- Closes a small control box worn on the thigh; it comes off for service and takes knocks.
- Datum (mm): centre of the box's rim, z outward.
- Box: 126×86 outside with 4 mm corners; opening 122×82 with 2 mm corners. Four Ø8 posts end flush with the rim at (±59.5, ±39.5), each with an M3 thread 4 deep.
- Eight solenoid valves of 0.5 W stand in a row along x at 8.8 pitch, centred on (−14, −28). Their heat must get out. The tops of their screws are 1.8 below the rim.
- A status lamp lies under (−33, 7.5) and is seen through a 3 mm light pipe.
- Five a year.

At this number a sintered nylon plate beats any tool. It is PA12, 2 mm thick, printed face down, with the box's own outline and a 0.6 mm chamfer round the outer edge.

A lip on the underside locates it, with 0.4 mm of play to the opening's walls. The lip is only 1 mm deep, so it stays 0.8 mm above the valve screws, and it is cut away round the corner posts. Four 3.4 mm holes take M3 × 6 screws, which use the full 4 mm of thread.

Each valve has its own slot above it, 2 × 14 mm, so warm air leaves where it is made. The bars between the slots are 6.8 mm wide. The light pipe is glued into a 3.2 mm hole.

The model, in build123d:

```python
"""Lid."""

from build123d import *

BASE = (Align.CENTER, Align.CENTER, Align.MIN)
ROOM_L = 122
ROOM_W = 82
WALL = 2
CASE_R = 5.5
BOSS_D = 8
BOSSES = [(x * (ROOM_L / 2 - 1.5), y * (ROOM_W / 2 - 1.5)) for x in (-1, 1) for y in (-1, 1)]
MANIFOLD_AT = Vector(-14, -28, 2)
VALVE_PITCH = 8.8
VALVE_X = [(k - 3.5) * VALVE_PITCH for k in range(8)]  # fill, vent, fill, vent ...
BOARD_AT = Vector(-19, 13, 4.5)
LAMP_AT = (-14, -5.5)
LIGHT_PIPE_D = 3
LAMP = BOARD_AT + LAMP_AT

with BuildPart() as lid:
    with BuildSketch():
        RectangleRounded(ROOM_L + 2 * WALL, ROOM_W + 2 * WALL, CASE_R - WALL + 0.5)
    extrude(amount=WALL)
    chamfer(lid.faces().sort_by(Axis.Z)[-1].edges(), 0.6)
    with BuildSketch():  # the lip locates it
        RectangleRounded(ROOM_L - 0.8, ROOM_W - 0.8, 2)
        RectangleRounded(ROOM_L - 4, ROOM_W - 4, 1, mode=Mode.SUBTRACT)
        with Locations(BOSSES):
            Circle(BOSS_D / 2 + 1.5, mode=Mode.SUBTRACT)
    extrude(amount=-1)
    with Locations((LAMP.X, LAMP.Y)):
        Cylinder(LIGHT_PIPE_D / 2 + 0.1, WALL, align=BASE, mode=Mode.SUBTRACT)
    with Locations(BOSSES):
        Cylinder(1.7, WALL, align=BASE, mode=Mode.SUBTRACT)
    with Locations((MANIFOLD_AT.X, MANIFOLD_AT.Y)), GridLocations(VALVE_PITCH, 1, len(VALVE_X), 1):  # vents over the valves
        Box(2, 14, WALL, align=BASE, mode=Mode.SUBTRACT)

result = lid.part
```
